In an outdoor electric actuator, this part carries the round cover tube on the front wall of the gear housing. Datum: the part's rear face, on the tube's axis; z points forward.

- Behind: a flat gasketed wall with a 35.94 mm round spigot that stands 1.9 mm past the datum. Four M5 bolts come through the wall at x = ±24, y = ±31 and reach z = 13.7.
- Tube: 50.54 mm across over its last 21 mm, with its end at z = 3.2. It has a 4.2 mm hole on the -x side at z = 15.7, for locking it.
- A flat cable leaves the tube for a 7 mm hole in the wall at x = 0, y = 23.
- The motor lies beyond x = -36.
- The tube passes on a torque of up to 7.8 N m about its axis.
- IP65 round the tube.
- 8,000 a year.

A ring, a base plate and four bolt lobes in one piece suit die casting in A380 at this volume. The ring is bored to 50.6 mm for the tube, 21 mm deep, and the 36 mm hole in its floor centres on the spigot. An O-ring groove 53 mm across lies near the mouth and leaves about 3.5 mm of wall. The M5 threads are 17 mm deep, deeper than the 6.5 mm plate, so a tapering lobe rises over each one. Blind cores from behind hollow the metal between thread and bore, where it would otherwise be thickest. On the -x side a small flat pad takes an M4 cross screw. At the tube's radius it sees 7.8 N m / 0.025 m, about 310 N. The screw's hole enters the bore behind the O-ring, so IP65 also needs a bonded sealing washer under the screw's head, 7 mm across on the 9 mm spot face. A 7 mm notch in the floor lets the cable through. Outer walls have 1 degree of draft and the lobes 4.

CAD program (build123d, mm):

```python
"""Tube socket."""

from math import asin, cos, degrees, hypot, radians, sin, tan
from build123d import *

def polar(radius, angle, centre=(0, 0)):
    return (centre[0] + radius * cos(radians(angle)), centre[1] + radius * sin(radians(angle)))


MOTOR_PINION, CLUTCH_WHEEL = (1, 12, 0.4, 0.07), (1, 54, -0.4, 0.07)
CLUTCH_PINION, OUTPUT_WHEEL = (1.25, 11, 0.4, 0.08), (1.25, 49, -0.4, 0.08)


def centres(a, b):
    return a[0] * (a[1] + b[1]) / 2


CLUTCH_AT = (-centres(CLUTCH_PINION, OUTPUT_WHEEL), 0)
MOTOR_AT = (CLUTCH_AT[0] - centres(MOTOR_PINION, CLUTCH_WHEEL), 0)
HALF, NOSE = 38, 37  # half the gear housing's thickness, along y; from the tube's axis to the housing's bowed end
FRONT_FACE = 61
JOINT = 0.8
STOCK = 0.5
DRAFT_OUT = 1
DRAFT_BOSS = 3
BOLT_X, BOLT_Y = 24, 31
CORNER_BOLTS = [(sx * BOLT_X, sy * BOLT_Y) for sx in (1, -1) for sy in (1, -1)]
SOCKET_TAP = 17
REGISTER_PLAY = 0.06
LEAD_IN = 0.4
GROOVE_W = 2.1
GROOVE_DEPTH = 1.2
SOCKET_AT, SOCKET_END, SOCKET_PLATE, SOCKET_D, RING_BLEND = FRONT_FACE + JOINT, 86, 6.5, 60.5, 3
LOBE_W, LOBE_DRAFT, LOBE_BLEND = 12, 4, 2
TUBE_AT = 65
TUBE_SEAT_D = 50.54
REGISTER_D = 36
TUBE_SEAL_AT = 83
SOCKET_BORE = TUBE_SEAT_D + REGISTER_PLAY
LOBE_CORES, LOBE_CORE_D, LOBE_CORE_DEPTH = [(0.8 * x, 0.8 * y) for x, y in CORNER_BOLTS], 5.2, 21
CROSS_SCREW_AT = 77.5
CROSS_SCREW_SEAT = 30
CROSS_PAD_W = 11
CROSS_SPOT_D = 9
WAY_D = 7
SOCKET_WAY = (0, 20.8)
TAP_PITCH = {3: 0.5, 4: 0.7, 5: 0.8, 8: 1.25}
UP = (Align.CENTER, Align.CENTER, Align.MIN)


def section(outside, inside=()):
    """Half section of a turned piece; both outlines run toward +Z."""
    inside = list(inside) or [(0, outside[0][1])]
    back = [(0, outside[-1][1])] if inside[-1][0] == 0 else []
    back += [*reversed(inside)] + ([(0, outside[0][1])] if inside[0][0] == 0 and inside[0][1] != outside[0][1] else [])
    with BuildSketch(Plane.XZ) as sketch:
        with BuildLine():
            Polyline([(d / 2, z) for d, z in [*outside, *back]], close=True)
        make_face()
    return sketch.sketch


def rounds(places, d, z0, z1, mode=Mode.SUBTRACT):
    """Plain holes, or with Mode.ADD plain studs."""
    with Locations(*[(x, y, min(z0, z1)) for x, y in places]):
        Cylinder(d / 2, abs(z1 - z0), align=UP, mode=mode)


def cones(places, d0, z0, d1, z1, mode=Mode.SUBTRACT):
    (low_z, low_d), (high_z, high_d) = sorted([(z0, d0), (z1, d1)])
    with Locations(*[(x, y, low_z) for x, y in places]):
        Cone(low_d / 2, high_d / 2, high_z - low_z, align=UP, mode=mode)


def bosses(places, d, tip, root, draft=DRAFT_BOSS, mode=Mode.ADD):
    """Drafted bosses, or cored holes: d across at the tip, and growing toward the root."""
    cones(places, d, tip, d + 2 * abs(root - tip) * tan(radians(draft)), root, mode)


def seat(places, d, mouth, floor, edge=LEAD_IN):
    """Bored or reamed holes with a lead-in."""
    rounds(places, d, mouth, floor)
    cones(places, d + 2 * edge, mouth, d, mouth + (edge if floor > mouth else -edge))


def tap_drill(d):
    return round(d - TAP_PITCH[d], 1)


def tap_drill_depth(d, depth):
    return depth + 2 * TAP_PITCH[d]


def tapped(places, d, mouth, depth, way):
    """Blind tapped holes, with the drilled room under the thread."""
    rounds(places, d, mouth, mouth + way * depth)
    rounds(places, tap_drill(d), mouth, mouth + way * tap_drill_depth(d, depth))


def drafted(sketch, z0, z1, draft):
    """A sketch carried from z0 to z1, narrowing by the draft."""
    solid = Solid.extrude_taper(sketch.face(), (0, 0, abs(z1 - z0)), draft)
    return Pos(0, 0, z0) * (solid if z1 > z0 else solid.mirror(Plane.XY))


def face_at(part, z):
    return [f for f in part.faces().filter_by(Plane.XY) if abs(f.center().Z - z) < 1e-4]


def housing_plan(inset=0, socket=False):
    """Half round at the motor, bowed at the tube. The socket's plate stops behind its bolts."""
    corner, bow = HALF - BOLT_Y, NOSE - BOLT_X
    nose_r = (bow ** 2 + BOLT_Y ** 2 - corner ** 2) / (2 * (bow - corner))
    blend = degrees(asin(BOLT_Y / (nose_r - corner)))
    r, top = corner - inset, HALF - inset
    x, y = polar(r, blend, (BOLT_X, BOLT_Y))
    back = -BOLT_X if socket else MOTOR_AT[0]
    with BuildSketch() as plan:
        with BuildLine():
            Line((back, -top), (BOLT_X, -top))
            RadiusArc((BOLT_X, -top), (x, -y), -r)
            ThreePointArc((x, -y), (NOSE - inset, 0), (x, y))
            RadiusArc((x, y), (BOLT_X, top), -r)
            Line((BOLT_X, top), (back, top))
            if socket:
                RadiusArc((back, top), (back - r, BOLT_Y), -r)
                Line((back - r, BOLT_Y), (back - r, -BOLT_Y))
                RadiusArc((back - r, -BOLT_Y), (back, -top), -r)
            else:
                ThreePointArc((back, top), (back - top, 0), (back, -top))
        make_face()
    return plan.sketch


def cable_way(end, width):
    """A notch from the register outward, for the flat cable"""
    with BuildSketch() as way:
        SlotCenterPoint((end[0] / 2, end[1] / 2), end, width)
    return way.sketch


def ring_foot():
    """The blend from the socket's ring to its plate; toward the motor it runs out at the plate's edge."""
    with BuildPart(mode=Mode.PRIVATE) as foot:
        revolve(section([(SOCKET_D + 3 * RING_BLEND, SOCKET_PLATE - 1), (SOCKET_D + 3 * RING_BLEND, SOCKET_PLATE - 0.05), (SOCKET_D - 0.2, SOCKET_PLATE - 0.05), (SOCKET_D - 0.4, SOCKET_PLATE + 2 * RING_BLEND)]), Axis.Z)
        fillet([e for e in foot.edges().filter_by(GeomType.CIRCLE) if abs(e.radius - SOCKET_D / 2 + 0.1) < 0.01], RING_BLEND)
        add(drafted(housing_plan(1, socket=True), 0, SOCKET_END - SOCKET_AT, DRAFT_OUT), mode=Mode.INTERSECT)
    return foot.part


def socket_casting():
    """Origin on the back of the plate."""
    top, floor = SOCKET_END - SOCKET_AT, TUBE_AT - SOCKET_AT + STOCK
    with BuildPart() as casting:
        with BuildSketch(mode=Mode.PRIVATE) as ring:
            Circle(SOCKET_D / 2)
            Rectangle(CROSS_SCREW_SEAT + STOCK, CROSS_PAD_W, align=(Align.MAX, Align.CENTER))
        add(drafted(ring.sketch, SOCKET_PLATE - 1, top, DRAFT_OUT))
        for x, y in CORNER_BOLTS:
            with BuildSketch(mode=Mode.PRIVATE) as lobe:
                SlotCenterPoint((x * 0.65, y * 0.65), (x, y), LOBE_W)
            add(drafted(lobe.sketch, SOCKET_PLATE - 1, top, LOBE_DRAFT))
        fillet([e for e in casting.edges() if abs(e.center().Y) > CROSS_PAD_W and e.bounding_box().size.Z > top / 2 and hypot(e.center().X, e.center().Y) < SOCKET_D / 2], LOBE_BLEND)
        plate = drafted(housing_plan(0.3, socket=True), -STOCK, SOCKET_PLATE, DRAFT_OUT)
        add(plate.fillet(0.6, face_at(plate, SOCKET_PLATE)[0].edges()))
        add(ring_foot())
        bosses([(0, 0)], SOCKET_BORE - 1.8, floor, top, 1.5, Mode.SUBTRACT)
        bosses(LOBE_CORES, LOBE_CORE_D, LOBE_CORE_DEPTH, -STOCK, 2.2, Mode.SUBTRACT)
        add(drafted(cable_way(SOCKET_WAY, WAY_D), floor, -STOCK, 5), mode=Mode.SUBTRACT)
    return casting.part


top, groove = SOCKET_END - SOCKET_AT, TUBE_SEAL_AT - SOCKET_AT
with BuildPart() as socket:
    add(socket_casting())
    split(bisect_by=Plane.XY, keep=Keep.TOP)
    seat([(0, 0)], SOCKET_BORE, top, TUBE_AT - SOCKET_AT)
    seat([(0, 0)], REGISTER_D, 0, top)
    rounds([(0, 0)], SOCKET_BORE + 2 * GROOVE_DEPTH, groove - GROOVE_W / 2, groove + GROOVE_W / 2)
    tapped(CORNER_BOLTS, 5, 0, SOCKET_TAP, 1)
    with Locations(Plane((-CROSS_SCREW_SEAT, 0, CROSS_SCREW_AT - SOCKET_AT), z_dir=(-1, 0, 0))):
        Cylinder(CROSS_SPOT_D / 2, 1, align=UP, mode=Mode.SUBTRACT)
        Hole(2, 8)

result = socket.part
```
